- Four of these carry a drone's camera hood and keep rotor shake, 330 Hz and up, out of the picture.
- Datum: underside of the deck, on the damper's axis, mm.
- Deck: 2.5 thick, hole 4.4. The damper must hold in it without a fastener.
- Hood lug: its underside is at z = 7.
- A metal post hangs from the lug: 3 across, with a button 4.2 across from z 5.5 to 6.4, its lower edge chamfered by 0.6. Above the lug's underside, a pocket 4.6 across flats is free for 0.5.
- Hood with camera and posts weighs 13 g. Its natural frequency should stay under 110 Hz upright.
- Stroke about 1 down and 0.4 up; no metal path from deck to hood.
- 20,000 a year.

Four dampers under 13 g may have at most (2π × 110)² × 0.013 / 4 ≈ 1,550 N/m each, or 1.5 N/mm. A solid plug this short would be far stiffer, so the upper part is a hollow ball, 6 mm across with a 0.5 mm wall. In silicone of 30 Shore A I estimate 0.8 N/mm, which gives about 80 Hz; that is to be tested.

Below a 4 mm waist, the piece is a grommet: a 4.4 mm neck between two 5.6 mm flanges, pushed into the deck by hand. A hard crash can pull it out again.

The top is a lip 0.8 mm thick. The post leaves it only 0.6 mm, so it is squeezed by 0.2 mm. A collar continues 0.5 mm into the lug's pocket, where it can't stretch over the button. The button landing on the waist ends the downward stroke.

The piece is pressed round a core pin and stretched off it.

CAD program (CadQuery, mm):

```python
"""Damper. A hollow silicone ball on a grommet's neck; z = 0 is the plate's underside."""

import cadquery as cq

DECK_Z = 33
PLATE_T = 2.5
HOOD_Z = 40
DAMPER_D, DAMPER_WAIST, DAMPER_FOOT = 6, 4, 5.6
DAMPER_FOLD = (3.4, 4.4)  # the waist's lower and upper end, above the plate's underside
DAMPER_HOLE, DAMPER_FLANGE, DAMPER_WALL, DAMPER_LIP = 4.4, 1.2, 0.5, 0.8
COLLAR_D, COLLAR_H = 4.5, 0.5  # the lip goes on up into the lug, which keeps it from stretching over the button
POST_D = 3


def outline(corners):
    """A sketch through corners (u, v) or (u, v, radius)."""
    points = [c[:2] for c in corners]
    sketch = cq.Sketch().polygon([*points, points[0]])
    for u, v, radius in (c for c in corners if len(c) > 2):
        sketch = sketch.reset().vertices(cq.selectors.NearestToPointSelector((u, v, 0))).fillet(radius)
    return sketch.reset()


def damper_bore():
    """The damper's inside, from its top down: the lip, the hollow ball, and the bore through waist and neck."""
    out, waist, top, fold = DAMPER_D / 2 - DAMPER_WALL, DAMPER_WAIST / 2 - DAMPER_WALL, HOOD_Z - DECK_Z, DAMPER_FOLD[1] + DAMPER_WALL
    return [(POST_D / 2, top + COLLAR_H), (POST_D / 2, top - DAMPER_LIP), (out, top - DAMPER_LIP, 0.2), (out, fold + 0.1, 0.3), (waist, fold - 0.1, 0.6), (waist, -DAMPER_FLANGE)]


neck, foot, out, waist, top, (low, high) = DAMPER_HOLE / 2, DAMPER_FOOT / 2, DAMPER_D / 2, DAMPER_WAIST / 2, HOOD_Z - DECK_Z, DAMPER_FOLD
grommet = [(neck - 0.1, -DAMPER_FLANGE), (foot, -DAMPER_FLANGE / 2), (foot, 0), (neck, 0), (neck, PLATE_T), (foot, PLATE_T), (foot, low - 0.2, 0.5)]
ball = [(waist, low, 0.3), (waist, high - 0.1, 0.25), (out, high + 0.1, 0.8), (out, top, 0.3), (COLLAR_D / 2, top), (COLLAR_D / 2 - 0.1, top + COLLAR_H)]

result = (
    cq.Workplane("XZ")
    .placeSketch(outline([*grommet, *ball, *damper_bore()]))
    .revolve(360, (0, 0, 0), (0, 1, 0))
)
```
